The face of a deep drawer is three boards, one above another. This one is the uppermost, and the drawer is pulled open by it. Heights are from the lower edge of the drawer opening.

- The opening is 298 mm wide and 304 high. The next board down ends at 201.75.
- The drawer box's front wall lies 15 mm behind the flush face and ends at height 250. Its 3.5 mm screws, at height 236.5, in the middle and 100 mm each side, reach 11 mm forward.
- A sliding door passes 4 mm in front of the flush face, so nothing may stand out.
- An adult's four fingers must get a hold.
- A 27 kg child may hang from it: 265 N.
- Humidity runs from 35 to 60%; the drawer must not jam.
- Wood grain shows. Quantity: 800 a year.

With a door passing 4 mm away, the grip has to be cut into the board. A notch 108 mm wide and 33 deep takes four fingers. Its floor is 19 mm above the box wall, so they can curl behind. The corners have a 17 mm radius, and both rims are rounded by 2 mm.

The board is spruce, 294 x 99.5 x 15 mm, with the grain along it. Machined at mid-range moisture, it swells about 0.5 mm in height when damp. The 0.75 mm gap below and 2 mm above take that up, and a single row of screws leaves the board free to move. Front bevels of 1.5 mm make the gap between boards look intended.

The three pilots are 12 mm deep, so the face stays whole. A hanging child puts 88 N on each screw, about 2.3 MPa on the wood.

CAD program (FreeCAD, mm):

```python
"""Notched plank; origin in its front face, on its lower edge, 202.5 mm above the lower edge of the drawer opening."""

import FreeCAD as App
import Part
from FreeCAD import Vector

WIDTH = 1400
HEIGHT = 800
TOP_T = 30
OVERHANG = 12
EASE = 2
LEG_W = 52
LEG_T = 15
LEG_X = WIDTH / 2 - OVERHANG
PILOT = {3: 2, 3.5: 2.3, 4: 2.6}  # by wood screw size
CASE_Z, CASE_TOP = 325, HEIGHT - TOP_T
CASE_X = LEG_X - LEG_T
POST = LEG_W - LEG_T
INNER_X = CASE_X - POST
UPPER_H = 78
LOWER_H = 63
SILL_Z, LINTEL_Z = CASE_Z + LOWER_H, CASE_TOP - UPPER_H
STILE_W, STILE_X, STILE_H = 40, 318, LINTEL_Z - SILL_Z
BAY_X = STILE_X + STILE_W / 2  # inner side of the drawer opening
DRAWER_GAP, PLANKS, PLANK_T, PLANK_GAP, VEE_DEPTH = 2, 3, 15, 0.75, 1.5  # each plank swells by itself into the gaps
BAY_W = INNER_X - BAY_X
PLANK_L, PLANK_H = BAY_W - 2 * DRAWER_GAP, (STILE_H - 2 * DRAWER_GAP + PLANK_GAP) / PLANKS - PLANK_GAP
PLANK_SCREW_X, PLANK_SCREW_H = (-100, 0, 100), 34
PULL_W, PULL_H, PULL_R = 108, 33, 17

notched = True

board = Part.makeBox(PLANK_L, PLANK_T, PLANK_H, Vector(-PLANK_L / 2, 0, 0))
if notched:
    pull = Part.makeBox(PULL_W, PLANK_T, 2 * PULL_H, Vector(-PULL_W / 2, 0, PLANK_H - PULL_H))
    pull = pull.makeFillet(PULL_R, [e for e in pull.Edges if abs(e.CenterOfMass.y - PLANK_T / 2) < 0.01
                                    and abs(e.tangentAt(e.FirstParameter).y) > 0.99])
    board = board.cut(pull)
    rim = []
    for edge in board.Edges:
        c = edge.CenterOfMass
        if abs(c.x) < PULL_W and 1 < c.z < PLANK_H - 1 and abs(c.y - PLANK_T / 2) > 1:
            rim.append(edge)
    board = board.makeFillet(EASE, rim)

# the bevels of two planks make a V
bevels = []
for z in (0, PLANK_H):
    outline = Part.makePolygon([
        Vector(-PLANK_L / 2, VEE_DEPTH, z),
        Vector(-PLANK_L / 2, 0, z + VEE_DEPTH),
        Vector(-PLANK_L / 2, -VEE_DEPTH, z),
        Vector(-PLANK_L / 2, 0, z - VEE_DEPTH),
        Vector(-PLANK_L / 2, VEE_DEPTH, z),
    ])
    bevels.append(Part.Face(outline).extrude(Vector(PLANK_L, 0, 0)))
board = board.cut(bevels)

screws = [
    Part.makeCylinder(PILOT[3.5] / 2, PLANK_T - 3, Vector(x, PLANK_T, PLANK_SCREW_H), Vector(0, -1, 0))
    for x in PLANK_SCREW_X
]
result = board.cut(screws)
Part.show(result)
```
